Cables and hoses rise through the hollow waist of a palletizing robot and twist by 165° either way, so their upper end must be held exactly on the turning axis, 270 mm above the turntable's deck. The holder is a bought clamp whose bore lies 30 mm above its own foot, with two M6 screws 68 mm apart across the bundle. The deck offers two M8 threads, 50 mm apart on a line that passes 85 mm from the axis, and a still tube of 100 mm diameter stands 4 mm proud of it round the axis.

The clamp's foot has to stand upright 30 mm beside the axis, while the deck is only free from about 50 mm outward. A strip that starts outside the tube and leans inward joins the two.

I cut it from 6.35 mm mild steel and bend it twice. The foot ends 54 mm from the axis, so it misses the tube. The strip then leans in to 30 mm over a rise of 210 mm, and its last 80 mm stand vertical to give the clamp a true seat. The width of 90 mm covers the clamp's two screws and stiffens the strip against the bundle's twist.

The M6 holes are tapped in the plate, which gives six turns of thread and needs no nuts behind. All holes are drilled in a jig after bending, so the bend's scatter does not move the clamp off the axis.

The model, in CadQuery:

```python
"""Cable mast. Z runs up the turning axis, the deck lies at Z = 510 (PEDESTAL), and the strip stands on the -X side."""

import cadquery as cq

CLEAR = {3: 3.4, 4: 4.5, 5: 5.5, 6: 6.6, 8: 9, 10: 11, 12: 13.5, 16: 17.5}
PEDESTAL = 510
CLAMP_RISE = 30
CLAMP_EARS = 34
BRACKET_T, BRACKET_R, BRACKET_W = 6.35, 7, 90
MAST_PATH = [(-100, PEDESTAL), (-54, PEDESTAL), (-CLAMP_RISE, 720), (-CLAMP_RISE, 800)]
MAST_SCREWS = [(-85, y) for y in (-25, 25)]
MAST_CLAMP = 780


def left_side(path, thickness):
    """The corners of a bent strip's left face, its metal lying to the left of a path."""
    points = [cq.Vector(*p) for p in path]
    lefts = [cq.Vector(0, 0, 1).cross((b - a).normalized()) for a, b in zip(points, points[1:])]
    left = []
    for point, before, after in zip(points, lefts[:1] + lefts, lefts + lefts[-1:]):
        across = point + (before + after) * (thickness / (1 + before.dot(after)))
        left.append((across.x, across.y))
    return left


path = MAST_PATH
width = BRACKET_W
thickness = BRACKET_T
radius = BRACKET_R

left = left_side(path, thickness)
part = cq.Workplane("XZ").polyline(path + left[::-1]).close().extrude(width / 2, both=True)

# Both bends turn left: the path is on their outside
for x, z in path[1:-1]:
    part = part.edges(cq.selectors.NearestToPointSelector((x, 0, z))).fillet(radius + thickness)
for x, z in left[1:-1]:
    part = part.edges(cq.selectors.NearestToPointSelector((x, 0, z))).fillet(radius)

# foot
part = (
    part.copyWorkplane(cq.Workplane("XY", origin=(0, 0, PEDESTAL + BRACKET_T)))
    .pushPoints(MAST_SCREWS)
    .hole(CLEAR[8])
)

# clamp: threads at the major diameter
part = (
    part.copyWorkplane(cq.Workplane("YZ", origin=(-CLAMP_RISE, 0, MAST_CLAMP)))
    .pushPoints([(y, 0) for y in (-CLAMP_EARS, CLAMP_EARS)])
    .hole(6)
)

result = part
```
